The forehead of a toy robot: it covers the upper front of the head and holds the top edge of a dark visor. The surface is glossy white and looked at closely.

Datum: head centre; x left, y back, z up, mm.
- Rear shell: meets it at y 0 on an oval 88 wide and 63 high. A lip there, 0.95 to 1.75 below the skin, stands 1.4 forward. Screws of 2.6 come from behind at (±14, 21.5); their wells end at y −6.
- Visor: its face lies 1.9 below the head's skin, and 2.2 beyond x ±33. Two posts on the rear shell back it at (±31, 0), y −10. Its top edge runs at z 11.4 in the middle, about 17.5 over the eyes and 6 at the ears.
- Keep clear: eyes, 15.8 × 12.8 round (±14.1, 2.7), and an infrared emitter's 5 wide window at (0, 2.7).
- Ear caps: 14.8 wide on the x axis, outward from x ±39.3. Their first 1.3 is a flange 17.6 wide, which stays inside the wall.

It may be knocked with 30 N. 200,000 a year.

The finish asks for a polished mould, and ABS takes that gloss and holds thread-forming screws. The wall is 1.8 mm, so the visor, 1.9 mm below the skin, lies just behind it and is trapped without screws of its own.

The lower edge follows the eyes. It rises to z 15.3 over them and dips to 9.3 between them, still above the emitter's window. It covers the visor's edge by about 2 mm all along, so no gap opens on the dark interior. A bevel, 1.7 mm wide, leads from the skin down to the visor.

Two 5.4 mm bosses grow forward from y −6 into the forehead and take the screws from behind, so no screw shows. But the bosses' walls are 1.9 mm thick at the foot, and above about 1.1 mm, 60% of the skin's wall, a sink mark shows in the gloss. So the pilot holes run on to within about 0.1 mm of the wall's inside, with ends that slope as the wall does; a flat end would have to stop over 1 mm short on the axis and leave a lump there. A ring 0.6 mm deep and about 0.9 mm wide is taken out of the wall's inside round each foot, and leaves 1.2 mm of skin. The bosses' own walls stay 1.9 mm thick, so a fainter mark may be left, and the first mouldings must be looked at for it. The rim needs a rebate, 1.6 mm deep, for the rear shell's lip, which keeps the seam flush under a knock. The model still lacks it: the wall's inside runs on to y 0, and the lip would strike it. Before the mould is cut, the rebate must be taken out of the wall, from 0.85 mm below the skin inward. Round cutouts at both ends fit the ear caps with 0.1 mm of play.

The part in CadQuery (millimetres):

```python
"""Brow. It is built in one with the chin, and the upper solid is kept."""

import math
import cadquery as cq

WALL = 1.8
DRAFT = 1.0
RIB_DRAFT, BOSS_DRAFT = 0.6, 0.75
LEAD_IN = 0.3
SEAM = 0.1
BIG = 2.6  # thread-forming screws
PILOT = 2.05
BOSS = 5.4
FOOT_RING = (7.8, 0.6)  # diameter and depth of the relief round each boss's foot, against sink marks
HEAD_A = 44.0  # half width
HEAD_R = 31.5
HEAD_N = 2.15  # fullness from ear to ear
CROWN_N = 2.1  # over the crown
JAW_N = 2.8  # under the jaw
WINDOW = [(0, -14.3, 0), (14, -14.0, 40), (24.5, -11.2, 14), (32.4, -2.5, 0), (40.8, -2.5, 0), (40.8, 3.2, 0), (32.4, 3.6, 0),
          (26.2, 14.5, 9), (11.2, 15.4, 2.5), (6.3, 9.3, 2.5), (0, 9.3, 0)]  # the opening round the visor
BEVEL = 1.7
EAR_R, EAR_X = 7.4, 39.3
BROW_SCREW = (14.0, 21.5)
HEAD_JOINT_Y = -6.0


def tan(degrees):
    return math.tan(math.radians(degrees))


def polar(r, degrees):
    return r * math.cos(math.radians(degrees)), r * math.sin(math.radians(degrees))


def both(half):
    """A symmetric outline from its right half, which starts and ends on the centre line."""
    return half[1:-1] + [(-u, v, r) for u, v, r in half[-2:0:-1]]


def outline(corners, grow=0.0):
    """Lines and arcs round the corners, moved outward by grow."""
    points, bends = [cq.Vector(u, v) for u, v, _ in corners], []
    hand = math.copysign(1, sum(a.cross(b).z for a, b in zip(points, points[1:] + points[:1])))
    for k, p in enumerate(points):
        a, b = (p - points[k - 1]).normalized(), (points[(k + 1) % len(points)] - p).normalized()
        turn = math.atan2(a.cross(b).z, a.dot(b))
        q = p + cq.Vector(a.y + b.y, -a.x - b.x) * (hand * grow / (1 + a.dot(b)))
        r = corners[k][2] and max(corners[k][2] + grow * math.copysign(1, turn * hand), 0.25)
        run = r * math.tan(abs(turn) / 2)
        bends.append((q - a * run, q + (b - a).normalized() * (r / math.cos(turn / 2) - r), q + b * run) if r else (q,))
    edges = []
    for bend, following in zip(bends, bends[1:] + bends[:1]):
        if len(bend) == 3:
            edges.append(cq.Edge.makeThreePointArc(*bend))
        if (following[0] - bend[-1]).Length > 1e-6:
            edges.append(cq.Edge.makeLine(bend[-1], following[0]))
    return edges


def turned(points):
    """A round feature from (radius, distance) points, toward the front from each of the brow's screws."""
    x, z = BROW_SCREW
    return (
        cq.Workplane("XY", origin=(x, HEAD_JOINT_Y, z))
        .polyline([(r, -h) for r, h in points])
        .close()
        .revolve(360, (0, 0), (0, 1))
        .mirror("YZ", union=True)
    )


def rod(length, d, draft=0.0):
    return turned([(0, 0), (d / 2, 0), (d / 2 + length * tan(draft), length), (0, length)])


def pilot(depth):
    """The hole that a screw forms its thread in; it is drafted, and has its size one and a half diameters down."""
    def r(deep):
        return PILOT / 2 + (1.5 * BIG - deep) * tan(RIB_DRAFT)

    return turned([(0, -0.05), (r(0) + LEAD_IN + 0.05, -0.05), (r(LEAD_IN), LEAD_IN), (r(depth), depth), (0, depth)])


def arch(plane, half, rise, powers, lean=DRAFT):
    """Half a superellipse from (half, 0) over (0, rise) to (-half, 0), closed by its chord; it leans in from the chord by the draft."""
    fine, lean, count = [], min(tan(lean) * abs(rise), 0.5 * half), 16
    for k in range(401):
        c, s = math.cos(k * math.pi / 400), math.sin(k * math.pi / 400) * (0 < k < 400)
        size = (abs(c) ** powers[c < 0] + s ** powers[c < 0]) ** (-1 / powers[c < 0])
        fine.append(cq.Vector((half - lean * s * size) * c * size, rise * s * size))
    run = [0.0]
    for a, b in zip(fine, fine[1:]):
        run.append(run[-1] + (b - a).Length)
    points = [fine[0]]
    for k in range(1, count):
        s = run[-1] * k / count
        i = sum(length <= s for length in run) - 1
        points.append(fine[i] + (fine[i + 1] - fine[i]) * ((s - run[i]) / (run[i + 1] - run[i])))
    points.append(fine[-1])
    ways = [cq.Vector(-lean, way * rise).normalized() * (run[-1] / count) for way in (1, -1)]
    return (
        cq.Workplane(plane)
        .spline(points, tangents=ways, parameters=[float(k) for k in range(count + 1)], scale=False)
        .close()
        .val()
    )


def bevelled(outer, inner, front, back):
    """A cutter through a curved front wall. outer and inner: the bevel's edges in x and z, each with the y of the surface that it lies on."""
    steps = [(1 - math.cos(k * math.pi / 6)) / 2 for k in range(7)]

    def laid(edges, y_of):
        rows = [[e.positionAt(t) for t in steps] for e in edges]
        return cq.Wire.assembleEdges(
            [cq.Edge.makeSpline([cq.Vector(p.x, y_of(p.x, p.y), p.y) for p in row], parameters=steps) for row in rows]
        )

    wires = [laid(outer[0], lambda x, z: front), laid(*outer), laid(*inner), laid(inner[0], lambda x, z: back)]
    return cq.Workplane(obj=cq.Solid.makeLoft(wires, True))


def head_body(depth):
    """The front half of the head, so deep below the skin."""
    sections = []
    for k in range(19):
        c, s = polar(1, 9 + 9 * k)
        size = (abs(c) ** HEAD_N + s ** HEAD_N) ** (-1 / HEAD_N)
        r = (HEAD_R - depth) * s * size
        plane = cq.Plane(origin=((HEAD_A - depth) * c * size, 0, 0), xDir=(0, 0, 1), normal=(-1, 0, 0))
        sections.append(arch(plane, r, -r, (CROWN_N, JAW_N), DRAFT / s))
    return cq.Workplane(obj=cq.Solid.makeLoft(sections))


def face_y(x, z, depth):
    r = (HEAD_R - depth) * (1 - (abs(x) / (HEAD_A - depth)) ** HEAD_N) ** (1 / HEAD_N)
    n = CROWN_N if z > 0 else JAW_N
    return -r * (1 - (abs(z) / r) ** n) ** (1 / n)


def window():
    """The bevelled opening for the visor and its side bands, from ear to ear."""
    over = 0.8
    spread = BEVEL * over / WALL
    outer = [(u + (0.9 if u > HEAD_A - 5 else 0), v, r) for u, v, r in WINDOW]
    inner = [(u + (0.8 if u > HEAD_A - 5 else 0), v, r) for u, v, r in WINDOW]
    return bevelled((outline(both(outer), BEVEL + spread), lambda x, z: face_y(x, z, -over)),
                    (outline(both(inner), -spread), lambda x, z: face_y(x, z, WALL + over)), -HEAD_R - 5, 2)


def head_openings():
    """For the ear caps."""
    return cq.Workplane("YZ", origin=(EAR_X, 0, 0)).circle(EAR_R + SEAM).extrude(9).mirror("YZ", union=True)


def face_shells():
    """Brow and chin: the front half of the head, parted by the window."""
    return (
        head_body(0)
        .cut(head_body(WALL))
        .cut(window())
        .cut(rod(25, FOOT_RING[0], -RIB_DRAFT).intersect(head_body(WALL - FOOT_RING[1])))  # the bosses fill all but a ring
        .union(rod(25, BOSS, BOSS_DRAFT).intersect(head_body(WALL / 2)))
        .cut(pilot(25).intersect(head_body(WALL + 0.1)))  # their ends slope as the wall does
        .cut(head_openings())
    )


result = face_shells().solids(">Z")
```
